A small two-jaw gripper on a robot's wrist needs a round housing that hides its body and the tool flange behind it. Take the gripper's mounting face as z 0: an adapter 86 mm across lies behind it to z -9, the gripper body is 72 × 30 mm and 34 high, and two M3 threads at (0, ±11.5) in its top hold the housing. The jaws are 12 mm wide, slide along x until their ends are 33 mm from the centre, and end at z 41, where fingers are screwed on. The housing turns with the gripper, so it must clear the wrist, which begins at z -18, and stay within 100 mm diameter to let the wrist bend. Only hands and dust touch it; make 1,500 a year.

This is a light cup at the far end of an arm, needed 1,500 times a year, so I mould it in white PC-ABS with 2.5 mm walls. No paint is needed.

It runs from z -17 to 40. That leaves 1 mm to the wrist behind and keeps the front 1 mm below the jaws' ends, so fingers sit on the jaws and never on plastic. The open end is 94 mm across, which clears the adapter by at least 1.1 mm all round. The side tapers by 1.2° to leave the mould.

One slot serves both jaws. It is 13.2 mm wide and 68 mm long: 0.6 mm of air at each side, and 1 mm past the open position.

Two posts reach down to the gripper's top. Their 4.4 mm holes take pressed brass sleeves, 4.5 mm across, so the M3 screws clamp on metal and the plastic can't creep loose.

CAD program (FreeCAD, mm):

```python
"""Shroud. Drawn in the gripper's frame, as its front lies on the gripper."""

import FreeCAD as App
import Part
from FreeCAD import Vector
import math

WRIST = 82  # wrist centre to the flange face
COVER_WALL = 2.5
COVER_SEAT = 2.5  # of a cover under a screw head
LIMITER_D, LIMITER_TIGHT = 4.5, 0.1  # brass sleeves in the plastic seats take the screws' preload
SINK = {3: 6, 4: 8, 5: 9.5, 6: 11, 8: 15}  # counterbores
CENTRE = [(0, 0)]


def oblong(u0, u1, v0, v1, r, start, end):
    """A rectangle with round corners, extruded between two levels."""
    block = Part.makeBox(u1 - u0, v1 - v0, end - start, Vector(u0, v0, start))
    corners = [e for e in block.Edges if e.BoundBox.ZLength > (end - start) / 2]
    return block.makeFillet(r, corners)


def slope(length, angle):
    return length * math.tan(math.radians(angle))


SHROUD_D, SHROUD_BACK, SHROUD_FRONT = 94, -74, -131
ADAPTER_T = 9
GRIPPER = (72, 30, 34)
JAW_AT = 23
JAW = (16, 12)
JAW_OPEN = 2
SHROUD_SCREWS = [(0, -11.5), (0, 11.5)]


def rods(d, start, end, spots=CENTRE, taper=0):
    """Round bosses or holes between two levels; with taper they narrow toward the end."""
    length = end - start
    places = [Vector(x, y, start) for x, y in spots]
    if taper:
        return [Part.makeCone(d / 2, d / 2 - slope(length, taper), length, p) for p in places]
    return [Part.makeCylinder(d / 2, length, p) for p in places]


def edges_at(part, level):
    """The edges that lie in the plane at that level."""
    return [e for e in part.Edges if abs(e.CenterOfMass.z - level) < 1e-3]


low, top = (-x - WRIST - ADAPTER_T for x in (SHROUD_BACK, SHROUD_FRONT))
r, reach = SHROUD_D / 2, JAW_AT + JAW[0] / 2 + JAW_OPEN + 1

cups = []
for wall in (0, COVER_WALL):
    cup = rods(2 * (r - wall), low, top - wall, taper=1.2)[0]
    cups.append(cup.makeFillet(4 - wall, edges_at(cup, top - wall)))
shroud = cups[0].cut(cups[1])

shroud = shroud.fuse(rods(SINK[3] + 3, GRIPPER[2], top - 1, SHROUD_SCREWS, taper=-2)).removeSplitter()
shroud = shroud.cut(rods(SINK[3], GRIPPER[2] + COVER_SEAT, top, SHROUD_SCREWS, taper=-1))
shroud = shroud.cut(rods(LIMITER_D - LIMITER_TIGHT, GRIPPER[2], top, SHROUD_SCREWS))
shroud = shroud.cut(oblong(-reach, reach, -JAW[1] / 2 - 0.6, JAW[1] / 2 + 0.6, 1, GRIPPER[2], top))

result = shroud.removeSplitter()
Part.show(result)
```
